- Job: a replaceable shield for the front mouth of a wafer slot in a vacuum valve. It takes the plasma that would otherwise attack the aluminium body.
- Datum: centre of the slot, on the floor of the recess that holds the liner.
- Recess: 377 × 62 mm, corner radius 19, 7 mm deep. A chamber face closes it and keeps the liner in.
- Slot through the floor: 336 × 38 mm, corner radius 7. It must stay clear.
- Two 3 mm spring pins stand 4 mm out of the floor at x = ±178, on the slot's centre line.
- The liner runs hotter than the body.
- Vacuum to 1e-8 mbar: no trapped gas, no grease.
- It must come out from the front without damage to the recess.
- 400 a year.

Plasma and vacuum together suggest hard-anodised 6061-T6, milled from plate.

The outline is 376 × 61 mm, which leaves 0.5 mm all round. One pin sits in a round hole and the other in a slot 2 mm longer than wide, so growth runs one way. Over 366 mm, the 0.5 mm gap allows the liner to be about 60 K hotter than the body.

It is 6 mm thick and so lies 1 mm below the chamber face.

The back is hollowed 2 mm deep over a length of 346 mm. That reaches 5 mm past each end of the slot, where a hook can grip from the front and pull. The hollow is open to the slot, so it pumps out. The pin holes are blind, 4 mm deep, and would trap gas; a channel 1.5 mm wide and 0.6 deep joins them to the hollow.

The model, in OpenSCAD:

```openscad
// Port liner.

$fn = 96;
eps = 0.01;

BODY_W = 468;
BODY_H = 148;
SLOT = [336, 38, 7];  // length, height, corner radius: the clear opening
MOUTH = [377, 62, 19];
LINER_T = 6;  // the liner shields the slot's mouth, and has room to grow when hot
LINER_PLAY = 0.5;
LINER_PINS = [[-178, 0], [178, 0]];  // the second grips in a slot
LINER_PIN = [3, 10];
LINER_PIN_IN = 4;
LINER_RELIEF = [346, 2];  // the hollow back is pumped, and takes a pulling hook at each end
LINER_VENT = [1.5, 0.6];
GROWTH = 2;  // the second pin's slot is so much longer than wide

function grown(outline, by) = [outline[0] + 2 * by, outline[1] + 2 * by, outline[2] + by];

module rounded(outline) {
    r = outline[2];
    offset(r = r)
        square([outline[0] - 2 * r, outline[1] - 2 * r], center = true);
}

module hole(p, d, depth) {
    translate([p[0], p[1], -eps])
        cylinder(d = d, h = depth + eps);
}

module slot(p, d, depth, travel = GROWTH) {
    hull()
        for (side = [-1, 1])
            hole([p[0] + side * travel / 2, p[1]], d, depth);
}

module liner() {
    difference() {
        rotate([90, 0, 0])
            linear_extrude(LINER_T)
                difference() {
                    rounded(grown(MOUTH, -LINER_PLAY));
                    rounded(SLOT);
                }
        cube([LINER_RELIEF[0], 2 * LINER_RELIEF[1], BODY_H], center = true);
        cube([BODY_W, 2 * LINER_VENT[1], LINER_VENT[0]], center = true);  // vents the pins' holes
        rotate([90, 0, 0]) {
            hole(LINER_PINS[0], LINER_PIN[0], LINER_PIN_IN);
            slot(LINER_PINS[1], LINER_PIN[0], LINER_PIN_IN);
        }
    }
}

liner();
```
